A roller chain runs in a long loop beside an aluminium tube on a telescopic boom. It needs sliding supports inside the loop, so that the upper run can't sag and the lower run can't jump up.

Heights count from the loop's middle, widths from the tube's side. The chain is 14.6 mm wide, centred 13 mm out. The upper run's plates have their undersides at +24.6 mm, the lower run's tops are at −24.6 mm. Support the upper run within about 1 mm, but leave 5 mm over the lower, because the boom droops. The sprockets leave 1578 mm between their rims.

The chain slides at 50 mm/s and presses with little more than its own weight. Sun may warm everything by 40 K. Fixings are 4.2 mm tapping screws into the tube's side. Make eight alike per machine, four in a row for each run: sixteen a year.

Acetal slides on steel without oil dripping on the crop, but it grows about 87 × 10⁻⁶ per kelvin more than the aluminium behind it. That governs the length. A bar of 385 mm gains 1.3 mm on the tube over 40 K, so four fit in a row with 3 mm gaps and still don't touch. The row is 1549 mm long and clears both sprockets.

Each bar is sawn from 20 × 12 mm stock and drilled in a jig. The 20 mm width covers the chain to within 0.3 mm of its outer edge. At 12 mm high, an upper and a lower bar fit inside the loop with room between them, so one size serves both runs.

Two 5 mm holes, 200 mm apart, pass through the width. Between them the growth is 0.7 mm, and the play round the 4.2 mm screws takes it up.

CAD program (OpenSCAD, mm):

```openscad
// Side guide. x runs across its width and z up, both from the bar's own middle, not from the tube's side and the loop's middle; y runs along the tube from the bar's end.

$fn = 96;

GUIDE_T = 12;
GUIDE_SCREWS = 200;
GUIDE_HOLE = 5;
SIDE_GUIDE = [20, 385];
eps = 0.01;

module chain_guide(w, length) {
    difference() {
        translate([-w / 2, 0, -GUIDE_T / 2])
            cube([w, length, GUIDE_T]);
        for (s = [-1, 1])
            translate([0, length / 2 + s * GUIDE_SCREWS / 2, 0])
                rotate([0, 90, 0])
                    cylinder(d = GUIDE_HOLE, h = w + 2 * eps, center = true);
    }
}

chain_guide(SIDE_GUIDE[0], SIDE_GUIDE[1]);
```
